A spinning brush at the front left of a cleaning robot sweeps dirt from walls and corners toward the middle. This piece joins its bristles to its hard core. Heights are from the floor.

- Core, joined for good: 11.6 mm across up to 8 mm, 9.6 mm across above that, with three keys 2 mm wide between 8 and 11 mm.
- Three nylon tufts, 3.8 x 1.6 mm in section, whose tips run at 73.5 mm radius and press on the floor.
- Above: a round recess 23.4 mm across, its roof at 17 mm. Outside it the robot's underside is at 13.3 mm out to 14 mm radius, then slopes from 15 mm down to 10 mm at 37.5 mm radius.
- Turns clockwise seen from above, 150 rpm. A jam gives 0.1 N m.
- Must yield to chair legs and cables.
- 30,000 a year.

It has to bend at every chair leg and still hold the bristles, so it is TPU, moulded round the core and the tufts in one shot. The core's keys carry the torque.

Three arms about 6 mm wide and 3.8 mm thick reach out to 27 mm. They slope down by 12 degrees, which aims the straight tufts below floor level and so presses their tips on it. Each tuft is buried over the arm's last 8 mm. The arms curve back, so that the tufts sit 3.8 mm behind the radial line and trail.

Notches in the hub's rim free each arm from 8.4 mm radius instead of 11 mm, so it bends over a longer stretch. If one tip jams it takes 0.1 / 0.0735 = 1.4 N. At the root that is 1.36 x 65 = 88 N mm on a section modulus of 24 mm³, or under 4 MPa.

The hub is 22 mm across, to turn freely in the recess.

The model, in CadQuery:

```python
"""Left brush hub."""

import math
import cadquery as cq


def cos(degrees):
    return math.cos(math.radians(degrees))


def tan(degrees):
    return math.tan(math.radians(degrees))


DRAFT = 1
BRUSH_HUB_D = 22
BRUSH_CORE_D = 11.6
BRUSH_ARM_R = 27
BRUSH_TIP_R = 73.5
TUFT_OFFSET = 3.8
BRUSH_ANGLE = {1: 75, -1: 59}
BRUSH_NOTCH = (8.4, 9.4)  # in the hub's rim at each arm: its floor's radius, and its width
BRUSH_RAKE = 12
BRUSH_Z = 8
BRUSH_TOP = 15.8
TUFT_ROOT = 19


def turn_z(body, angle):
    return body.rotate((0, 0, 0), (0, 0, 1), angle)


def core_body(turn=0):
    """The outside of a brush's hard core, with three keys."""
    r = BRUSH_CORE_D / 2
    core = (
        cq.Workplane("XZ")
        .polyline([(0, 5), (r - 0.05, 5.2), (r, BRUSH_Z), (r - 1, BRUSH_Z), (r - 1.1, BRUSH_TOP), (0, BRUSH_TOP)])
        .close()
        .revolve(360, (0, 0), (0, 1))
    )
    key = cq.Workplane("XY", origin=(0, 1.2 - r, BRUSH_Z)).rect(2, 1.8).extrude(3)
    for k in range(3):
        core = core.union(turn_z(key, turn + 120 * k))
    return core


def arm_height(radius):
    """The middle of a brush arm, which slopes down from the hub's rim."""
    return BRUSH_Z - (radius - BRUSH_HUB_D / 2) * tan(BRUSH_RAKE)


def straight_tuft(radius):
    """The bundle as it is moulded in, sloping with its arm, out to that radius."""
    return (
        cq.Workplane("XY")
        .box((radius - TUFT_ROOT) / cos(BRUSH_RAKE), 3.8, 1.6, centered=(False, True, True))
        .rotate((0, 0, 0), (0, 1, 0), BRUSH_RAKE)
    )


side = 1

r, v = BRUSH_HUB_D / 2, side * TUFT_OFFSET
hub = (
    cq.Workplane("XZ")
    .moveTo(BRUSH_CORE_D / 2 - 0.05, 5.2)
    .threePointArc((8.8, 6.1), (r, BRUSH_Z))
    .lineTo(r - 0.2, BRUSH_TOP - 1.3)
    .lineTo(0, BRUSH_TOP - 1.3)
    .lineTo(0, 5.2)
    .close()
    .revolve(360, (0, 0), (0, 1))
)

# the notches widen away from BRUSH_Z, both up and down
for z in (4, BRUSH_TOP):
    grow = 2 * abs(z - BRUSH_Z) * tan(DRAFT)
    notch = (
        cq.Workplane("XY", origin=(BRUSH_NOTCH[0] + 3, 0.6 * v, z))
        .rect(6 + grow, BRUSH_NOTCH[1] + grow)
        .extrude(BRUSH_Z - z, taper=DRAFT)
    )
    for k in range(3):
        hub = hub.cut(turn_z(notch, 120 * k))

arm = (
    cq.Workplane("XY")
    .moveTo(6.5, v * 0.42 - 3.1)
    .threePointArc((17, v * 0.92 - 3.05), (BRUSH_ARM_R, v - 3))
    .lineTo(BRUSH_ARM_R, v + 3)
    .threePointArc((17, v * 0.92 + 3.05), (6.5, v * 0.42 + 3.1))
    .close()
    .extrude(BRUSH_TOP)
)
middle = [(6, BRUSH_Z), (r, BRUSH_Z), (BRUSH_ARM_R + 1, arm_height(BRUSH_ARM_R + 1))]
flank = (
    cq.Workplane("XZ")
    .polyline([(x, z - 1.9) for x, z in middle] + [(x, z + 1.9) for x, z in middle[::-1]])
    .close()
    .extrude(10, both=True)
)
body = flank.intersect(arm)
for k in range(3):
    hub = hub.union(turn_z(body, 120 * k))

hub = hub.cut(core_body(-BRUSH_ANGLE[side]))

tuft = straight_tuft(BRUSH_TIP_R).translate((TUFT_ROOT, v, arm_height(TUFT_ROOT)))
for k in range(3):
    hub = hub.cut(turn_z(tuft, 120 * k))

result = hub
```
